When an owner lifts a pool-cleaning robot out, the water in its hull leaves through slots in the roof over the rear brush. While the pump runs, its suction must not draw dirty water in there.

- Datum: the brush's axis; x from the robot's middle, y forward, z up.
- The roof is concave, radius 48.5 mm, seen from the brush. The brush sweeps a radius of 46 mm.
- Twelve slots, each 24 mm long in x, centred at x ±14, ±42 and ±70. One row spans y 31 to 38, the other y 41 to 46.
- Four upright 4 mm holes at x ±25 and ±75, y 25, end on flat bosses at z 47.
- Suction is about 1 kPa, more with a dirty filter. The weight of the water alone must open the slots.
- Chlorine, salt and sun.
- Fitted from below without tools; 30,000 a year.

Only 2.5 mm lies between roof and brush, so the valve has to be a thin sheet that follows the curve. I mould it in EPDM, which stands chlorine and sun, 1.6 mm thick. That leaves 0.8 mm to the brush. Moulded to the roof's radius, it lies shut without preload, so a little water opens it.

It is 176 mm long and covers the outer slots by 6 mm at each end. Four plugs are moulded on along its upper edge. Their 4 mm stems fill the holes, and 5.4 mm barbs with tapered tips squeeze through and rest on the bosses. Below the plugs about 42 mm of sheet hangs free as the hinge and the valve. Suction presses it on the slots; water from inside pushes it off. The barbs are soft enough to strip out of the mould.

CAD program (CadQuery, mm):

```python
"""Drain flap, in its place on the robot. Z = 0 is the floor, so Z is 44 more than the brief's z; X and Y are the brief's."""

import math
import cadquery as cq

REAR_Z = 44  # height of the brush's axis above the floor
REAR_SCOOP = 48.5
DRAIN_PLUGS, PLUG_Y, PLUG_Z = (-75, -25, 25, 75), 25, 91

r = REAR_SCOOP
flap = (
    cq.Workplane("YZ", origin=(0, 0, REAR_Z))
    .circle(r - 0.1)
    .circle(r - 1.7)
    .extrude(88, both=True)
    .intersect(cq.Workplane("XY").box(200, 42, 50).translate((0, PLUG_Y + 15, REAR_Z + 31)))
)

foot = REAR_Z + math.sqrt((r - 1) ** 2 - PLUG_Y ** 2)
plug = (
    cq.Workplane("XZ")
    .polyline([(0, foot - 3), (2, foot - 3), (2, PLUG_Z), (2.7, PLUG_Z), (2.7, PLUG_Z + 0.8), (1.2, PLUG_Z + 3), (0, PLUG_Z + 3)])
    .close()
    .revolve(360, (0, 0), (0, 1))
    .translate((0, PLUG_Y, 0))
    .cut(cq.Workplane("YZ", origin=(0, 0, REAR_Z)).circle(r - 1).extrude(99, both=True))
)
for x in DRAIN_PLUGS:
    flap = flap.union(plug.translate((x, 0, 0)))

result = flap
```
